The shoulder reducer of a large robot arm sits in an iron hub, full of oil. Please design the part that closes the hub and carries the shoulder motor on the same horizontal axis.

Measure outward from the reducer's face. On it are a pilot 284 mm across and 4 high, sixteen M8 threads 18 deep on a 400 circle, the first level with the axis, and three oil openings at radius 168, all left of the axis as seen from the motor: 68° and 30° above the horizontal, and 56° below. The hub's bore is 460, with its mouth at 22 and a 20° lead-in cone.

The motor's face must stand at 32. It has a 130 pilot, 4 high, holes for four M12 screws on a 200 circle, and a 50 mm shaft collar, 18 long, for a seal. It weighs 39 kg and reacts with up to 100 Nm.

No oil may escape, and we must be able to fill, check and drain it. Dusty hall; 600 a year.

The part joins three round fits on one axis and keeps oil behind two of them. I make it a ductile iron disc, sand-cast and turned all over, with the motor's pilot and the seal's seat cut in one chucking so that the lip runs true.

The rim is 459.7 mm across, 0.15 a side inside the bore. Its groove leaves 3.2 mm for a 4 mm O-ring, a squeeze of 20%. In front of it the rim steps down to 448, which leaves a gap for a ring against dirt.

A 284 recess centres the disc on the reducer. The seal's seat is 68 across and 8 long, 5 behind the motor's face, so its lip runs on the collar. The motor's M12 threads are 15 deep in 27 mm of iron, and their drill stops short of the oil.

The sixteen screws sit on a ledge 12 mm behind the motor's face. Their holes lie inside the O-ring and open to the hall, so the whole face between disc and reducer must take flange sealant, or oil would creep out under the screw heads. Three M16 × 1.5 ports stand over the reducer's openings to fill, check and drain.

CAD program (CadQuery, mm):

```python
"""Shoulder cover. z runs inward, from the motor's face at 0 to the reducer's face at 32; y is up."""

import math
import cadquery as cq

LEAD = 0.8  # lead-in chamfer


def polar(r, angle):
    return r * math.cos(math.radians(angle)), r * math.sin(math.radians(angle))


SPIGOT = 4
COVER_R = 224
COVER_HIGH = 32
COVER_RIM = 12
COVER_RING = (200, 16, 0)
COVER_GROOVE = (24, COVER_R + 2.8, 5)
SHOULDER_PORTS = [polar(168, a) for a in (68, 30, -56)]  # fill, level and drain

pilot_r, seal_r, seal, recess_r = 65, 34, 8, 142
lip_r = seal_r - 4
floor = SPIGOT + 1
shelf = COVER_HIGH - floor
outer_r = COVER_R + 5.85
groove_z, groove_r, groove_width = COVER_GROOVE

SHOULDER_COVER = [
    # outside, with the groove
    (126 - LEAD, 0), (126, LEAD), (126, COVER_RIM),
    (COVER_R - LEAD, COVER_RIM), (COVER_R, COVER_RIM + LEAD), (COVER_R, 21),
    (outer_r - LEAD, 21), (outer_r, 21 + LEAD),
    (outer_r, groove_z), (groove_r, groove_z),
    (groove_r, groove_z + groove_width), (outer_r, groove_z + groove_width),
    (outer_r, COVER_HIGH - LEAD), (outer_r - LEAD, COVER_HIGH),
    # bore, from the reducer back to the motor
    (recess_r + LEAD, COVER_HIGH), (recess_r, COVER_HIGH - LEAD), (recess_r, shelf),
    (lip_r + LEAD, shelf), (lip_r, shelf - LEAD),
    (lip_r, floor + seal + LEAD), (lip_r + LEAD, floor + seal), (seal_r, floor + seal),
    (seal_r, floor + LEAD), (seal_r + LEAD, floor), (pilot_r, floor),
    (pilot_r, LEAD), (pilot_r + LEAD, 0),
]

cover = cq.Workplane("XZ").polyline(SHOULDER_COVER).close().revolve(360, (0, 0, 0), (0, 1, 0))

# clearance holes for the M8 ring
ring_r, ring_count, ring_start = COVER_RING
ring = (
    cq.Workplane("XY", origin=(0, 0, COVER_RIM))
    .polarArray(ring_r, ring_start, 360, ring_count)
    .circle(9 / 2)
    .extrude(COVER_HIGH - COVER_RIM)
)

# M12 for the motor; a tapped hole is drilled four pitches deeper than its thread
thread_depth = 15
drill_r = 10.2 / 2
drill_depth = thread_depth + 4 * 1.75
tapped = (
    cq.Workplane("XZ")
    .polyline([
        (0, 0), (12 / 2, 0), (12 / 2, thread_depth), (drill_r, thread_depth),
        (drill_r, drill_depth), (0, drill_depth + 0.6 * drill_r),
    ])
    .close()
    .revolve(360, (0, 0, 0), (0, 1, 0))
)
motor = cq.Workplane("XY").polarArray(100, 45, 360, 4).eachpoint(tapped.val())

# M16 x 1.5 oil ports
oil = (
    cq.Workplane("XY", origin=(0, 0, COVER_RIM))
    .pushPoints(SHOULDER_PORTS)
    .circle(16 / 2)
    .extrude(COVER_HIGH - COVER_RIM)
)

result = cover.cut(ring).cut(motor).cut(oil)
```
